The vertical axis of a touch-screen tester hangs on a toothed belt, 9 mm wide, whose two ends meet in a grooved clamp. Something has to press both ends into the grooves so that no tooth can climb out. The clamp's channel is 36 mm long and 9.4 mm wide, with a flat land along each side, 9.8 mm wide toward the axis's slide and 4 mm wide on the other side. M2 threads sit in the lands, 12 mm either side of the middle and 6.7 mm above and below the channel's centreline. The belt's back stands 0.15 mm proud of the lands. At worst the belt pulls with 160 N. Fifty are needed a year, and a fitter puts it on at the bench.

This is a small flat lid, so it is laser-cut from 2 mm steel DC01, drilled, and blackened against rust.

It covers the channel and 4 mm of land on each side: 36 x 17.4 mm with 1 mm corners. Screwed down onto the lands, it squeezes the belt by the 0.15 mm that stands proud, so the pressure doesn't depend on how hard the fitter turns the screws.

If half of the 160 N pull tries to lift the teeth, the plate sees 80 N between screws 13.4 mm apart. That gives 80 x 13.4 / 4 = 268 N mm on a section modulus of 24 mm³, or 11 MPa. Four 2.4 mm holes clear the M2 screws.

The part in CadQuery (millimetres):

```python
"""Z clamp plate, placed as in the belt drive: x runs along the belt from the clamp's middle,
y outward from the belt wheels' axis, with the clamp's lands at y = 8.36,
and z across the belt, with the channel's centreline at z = 9.5."""

from math import pi
import cadquery as cq

CLEARANCE = 2.4  # M2 screws

# 3GT belt and its wheel
pitch = 3
cord = 0.38
back = 1.25
teeth = 16
width = 9

BELT_Z = 5
CLAMP_TEETH = 6
CLAMP_LAND = 4
CLAMP_PLATE = 2
BELT_SQUEEZE = 0.15
BELT_PLAY = 0.2
CLAMP_LENGTH = 2 * CLAMP_TEETH * pitch

tip_radius = teeth * pitch / (2 * pi) - cord
clamp_face = tip_radius + back - BELT_SQUEEZE  # where the clamp plate lies on the clamp's lands
clamp_span = width + 2 * BELT_PLAY  # the clamp's channel for the belt, in z

plate = (
    cq.Workplane("XZ", origin=(0, clamp_face, BELT_Z + width / 2))
    .rect(CLAMP_LENGTH, clamp_span + 2 * CLAMP_LAND)
    .extrude(-CLAMP_PLATE)
    .edges("|Y")
    .fillet(1)
    .faces("<Y")
    .workplane()
    .rarray(2 * 12, clamp_span + CLAMP_LAND, 2, 2)
    .hole(CLEARANCE)
)

result = plate
```
